This plate carries a gripper's lead screw and motors, 16 mm below the palm, on posts at (0, −34.5) and (±15, 43.5) mm from the screw's axis. The screw runs in two 6 × 19 × 6 mm angular contact bearings and pulls down with 1,100 N; 8 mm push rods slide in bushes, 12 mm outside and long, at radius 32 mm, and 8 mm columns stand at radius 19.5 mm (rods at 90, 210 and 330°, columns at the last two). Motors of 28 and 16 mm hang at (−22.2, 12.8) and (−4.6, −24.4), with shafts 15 and 12 mm long driving gears above; 4 mm stop pins stand at (−17.5, −26.2) and (37.9, −5.8), and 3 mm timing rods enter at (−34.8, −25.7) and (39.6, −17.3). Covers leave 49.1 mm at 90, 210 and 330° (at the plate's underside, more above it) and 40.5 mm at 30, 150 and 270°, the last fixed by two M3 screws at x = ±15.3, 10 mm below the plate's top, against a face at y = −34; 400 a year.

Almost every axis of the drive meets here, so I bore all the seats in one piece of 6061-T6, milled, and their positions do not depend on assembly.

The thickness is 13.5 mm: two bearings of 6 mm, one sunk from each face, with a 1.5 mm shoulder between them. The shoulder takes the screw's thrust both ways. The same depth holds the 12 mm rod bushes against a shoulder of their own.

At the motors that thickness would swallow the shafts, so pockets from below leave a web of 4 mm. The shafts then stand 11 and 8 mm above the plate, enough for their gears.

The outline is a hexagon, widened round the rear posts, with a tongue toward the front post and one over the large motor, both ending 0.3 mm inside the covers.

The front post is nearer the screw and takes 43.5/78 of the pull, about 610 N. On an M3 screw's 5 mm² that is 122 MPa. Its thread reaches 8 mm below the plate's top, 6 mm of it below the post's seat.

The model, in build123d:

```python
"""Drive plate, in the gripper's frame: z is the screw's axis and runs up from the underside of the gripper's foot.
The plate's top lies at z = 72, the palm's underside at z = 88."""

from math import cos, radians, sin, sqrt
from build123d import *

FACE_TURNS = (0, 120, 240)  # front cover, socket cover, plain cover
MID_SCREW_X = 15.3
MID_SCREW_Z = 62
M3_CLEAR = 3.4
M3_SINK_D = 6
M3_CSK_D = 6.8
M2_CLEAR = 2.4
LEAD_IN = 0.3
KEY_PIN = (3, 6)
KEY_SLIP = 0.03
FINGER_TURNS = (90, 210, 330)  # fixed finger, then the two that swivel
BASE_R = 32
PRESS = 0.03
RING_PRESS = 0.01
BASE_SCREW_R = 12
BASE_KEY_TURN = 24
SWIVEL_MODULE = 0.6
SLEEVE_TEETH = 62
SWIVEL_TEETH = 20
PINION_BEARING = -20
SWIVEL_MOTOR = dict(d=16, gear=26, can=23, encoder=(15, 6), boss=(8, 1.5), shaft=(4, 12), pcd=13, screw=2, holes=2, turn=0)
OPPOSED, PARALLEL = -30, 60  # the swivel's ends: two fingers face each other, or both face the third
STOP_PIN = (4, 18)
STOP_R = 14.4
STOP_FROM = 45
STOP_HOLE = 7.2
PLATE_TOP, PLATE_T, PLATE_WEB, PLATE_WIDE, PLATE_NARROW, PLATE_R, MOTOR_ROOM = 72, 13.5, 4, 34, 48.5, 2.6, 0.6
PLATE_UNDER = PLATE_TOP - PLATE_T
PLATE_TONGUE_W = 10.6
PLATE_TONGUE_TO = 40.2
PLATE_POCKET = (19, (18.6, 10.7))
POSTS = ((0, -34.5), (15, 43.5), (-15, 43.5))
STAND_PILOT_D = 5.5
POST_SINK = 6
STAND_SEAT = 2
FRONT_POST_TAP = 8
MID_TAP = (7, 8.5)
GRIP_MODULE = 0.8
SCREW_TEETH = 46
GRIP_TEETH = 18
GRIP_MOTOR_TURN = 150
GRIP_MOTOR = dict(d=28, gear=18, can=28, encoder=(18, 9), boss=(14, 2), shaft=(6, 15), pcd=22, screw=3, holes=4, turn=0)
SCREW_BEARING = (6, 19, 6)
SCREW_SHOULDER_D = 16
GUIDE, GUIDE_SHOULDER_D = (8, 12, 12), 9.5  # sintered bush: bore, outside, length; its shoulder takes the thrust of homing
COLUMN_R = 19.5
COLUMN_HEAD_T = 2
COLUMN_SINK_D = 10.5


def polar(r, angle):
    return Vector(r * cos(radians(angle)), r * sin(radians(angle)))


BASES = [polar(BASE_R, turn) for turn in FINGER_TURNS]
SLEEVE_CENTRES = SWIVEL_MODULE * (SLEEVE_TEETH + SWIVEL_TEETH) / 2
PINION = BASES[1] + polar(SLEEVE_CENTRES, PINION_BEARING)
MOTOR = polar(GRIP_MODULE * (SCREW_TEETH + GRIP_TEETH) / 2, GRIP_MOTOR_TURN)
STOP_PINS = [BASES[1] + polar(STOP_R, FINGER_TURNS[1] + STOP_FROM + PARALLEL), BASES[2] + polar(STOP_R, FINGER_TURNS[2] + STOP_FROM - OPPOSED)]
RIGGING_HOLES = [polar(BASE_R, turn) + polar(BASE_SCREW_R, turn + BASE_KEY_TURN) for turn in FINGER_TURNS[1:]]
COLUMNS = [polar(COLUMN_R, turn) for turn in FINGER_TURNS[1:]]
UP = (Align.CENTER, Align.CENTER, Align.MIN)
DOWN = (Align.CENTER, Align.CENTER, Align.MAX)
FLIP = Rot(180, 0, 0)


def level(z):
    return Plane.XY.offset(z)


def face(distance, turn=0):
    """A plane parallel to a wide face, looking outward; its y is the gripper's z."""
    return Plane(Rot(0, 0, turn) * Plane.XZ.offset(distance).location)


def motor_holes(motor):
    return [polar(motor["pcd"] / 2, motor["turn"] + 360 * k / motor["holes"]) for k in range(motor["holes"])]


def hexagon(wide, narrow):
    half = (2 * narrow - wide) / sqrt(3)
    return [tuple(Vector(side * half, -wide).rotate(Axis.Z, turn))[:2] for turn in FACE_TURNS for side in (-1, 1)]


def rounded(x0, x1, y0, y1, r):
    return Pos((x0 + x1) / 2, (y0 + y1) / 2) * RectangleRounded(x1 - x0, y1 - y0, r, mode=Mode.PRIVATE)


def bore(d, depth, mouth=LEAD_IN):
    """A bore with its lead-in, down from z = 0."""
    with BuildPart(mode=Mode.PRIVATE) as room:
        Cylinder(d / 2, depth, align=DOWN)
        Cone(d / 2, d / 2 + mouth, mouth, align=DOWN)
    return room.part


def tapped(d, depth, drilled):
    """A blind tapped hole, down from z = 0, with the drilled length under the thread."""
    with BuildPart(mode=Mode.PRIVATE) as room:
        Cylinder(d / 2, depth, align=DOWN)
        Cylinder((d - {2.5: 0.45, 3: 0.5, 4: 0.7}[d]) / 2, drilled, align=DOWN)
    return room.part


MOTORS = ((GRIP_MOTOR, Location(MOTOR, GRIP_MOTOR_TURN)), (SWIVEL_MOTOR, Location(PINION)))

with BuildPart() as plate:
    with BuildSketch(level(PLATE_UNDER)) as outline:
        Polygon(*hexagon(PLATE_WIDE, PLATE_NARROW), align=None)
        for turn in (270, GRIP_MOTOR_TURN):
            with Locations(Rot(0, 0, turn)):
                Rectangle(PLATE_TONGUE_TO, PLATE_TONGUE_W, align=(Align.MIN, Align.CENTER))
        add(rounded(-POSTS[1][0] - 5, POSTS[1][0] + 5, PLATE_WIDE - 10, PLATE_NARROW, 5))
        corners = [v for v in outline.vertices() if v.Y < PLATE_WIDE + 5 and abs(v.Y - PLATE_WIDE + 5) > 0.01]
        fillet(corners, PLATE_R)
    extrude(amount=PLATE_T)
    with Locations(level(PLATE_TOP)):
        add(bore(SCREW_BEARING[1] - RING_PRESS, SCREW_BEARING[2]), mode=Mode.SUBTRACT)
        Hole(SCREW_SHOULDER_D / 2, PLATE_T)
        with Locations(*BASES):
            add(bore(GUIDE[1], GUIDE[2]), mode=Mode.SUBTRACT)
            Hole(GUIDE_SHOULDER_D / 2, PLATE_T)
        with Locations(*POSTS):
            add(bore(STAND_PILOT_D, STAND_SEAT), mode=Mode.SUBTRACT)
        with Locations(*STOP_PINS):
            add(bore(STOP_PIN[0] - PRESS, STOP_HOLE), mode=Mode.SUBTRACT)
        with Locations(*RIGGING_HOLES):
            add(bore(KEY_PIN[0] + KEY_SLIP, STOP_HOLE), mode=Mode.SUBTRACT)
        with Locations(*COLUMNS):
            Cylinder(COLUMN_SINK_D / 2, COLUMN_HEAD_T, align=DOWN, mode=Mode.SUBTRACT)
            with Locations((0, 0, -COLUMN_HEAD_T)):
                add(bore(GUIDE[0], PLATE_T), mode=Mode.SUBTRACT)
        with Locations(POSTS[0]):
            add(tapped(3, FRONT_POST_TAP, PLATE_T), mode=Mode.SUBTRACT)
        for motor, place in MOTORS:
            with Locations(place):
                add(bore(motor["boss"][0], PLATE_WEB), mode=Mode.SUBTRACT)
        with Locations(MOTORS[0][1]), Locations(*motor_holes(GRIP_MOTOR)):
            CounterSinkHole(M3_CLEAR / 2, M3_CSK_D / 2, PLATE_WEB, 90)
        with Locations(MOTORS[1][1]), Locations(*motor_holes(SWIVEL_MOTOR)):
            Hole(M2_CLEAR / 2, PLATE_WEB)
    with Locations(level(PLATE_UNDER)):
        with Locations(FLIP):
            add(bore(SCREW_BEARING[1] - RING_PRESS, SCREW_BEARING[2]), mode=Mode.SUBTRACT)
        with Locations(*POSTS[1:]), Locations(FLIP):
            CounterBoreHole(M3_CLEAR / 2, M3_SINK_D / 2, POST_SINK, PLATE_T)
        for d, place in ((GRIP_MOTOR["d"] + MOTOR_ROOM, MOTOR), (SWIVEL_MOTOR["d"] + MOTOR_ROOM, PINION), PLATE_POCKET):
            with Locations(place):
                Cylinder(d / 2, PLATE_T - PLATE_WEB, align=UP, mode=Mode.SUBTRACT)
    with BuildSketch(level(PLATE_UNDER)):  # the tongue over the grip motor is web only
        with Locations(Rot(0, 0, GRIP_MOTOR_TURN) * Pos(MOTOR.length, 0)):
            Rectangle(GRIP_MOTOR["d"], GRIP_MOTOR["d"] + MOTOR_ROOM, align=(Align.MIN, Align.CENTER))
    extrude(amount=PLATE_T - PLATE_WEB, mode=Mode.SUBTRACT)
    with Locations(face(PLATE_WIDE)), Locations((-MID_SCREW_X, MID_SCREW_Z), (MID_SCREW_X, MID_SCREW_Z)):
        add(tapped(3, *MID_TAP), mode=Mode.SUBTRACT)

result = plate.part
```
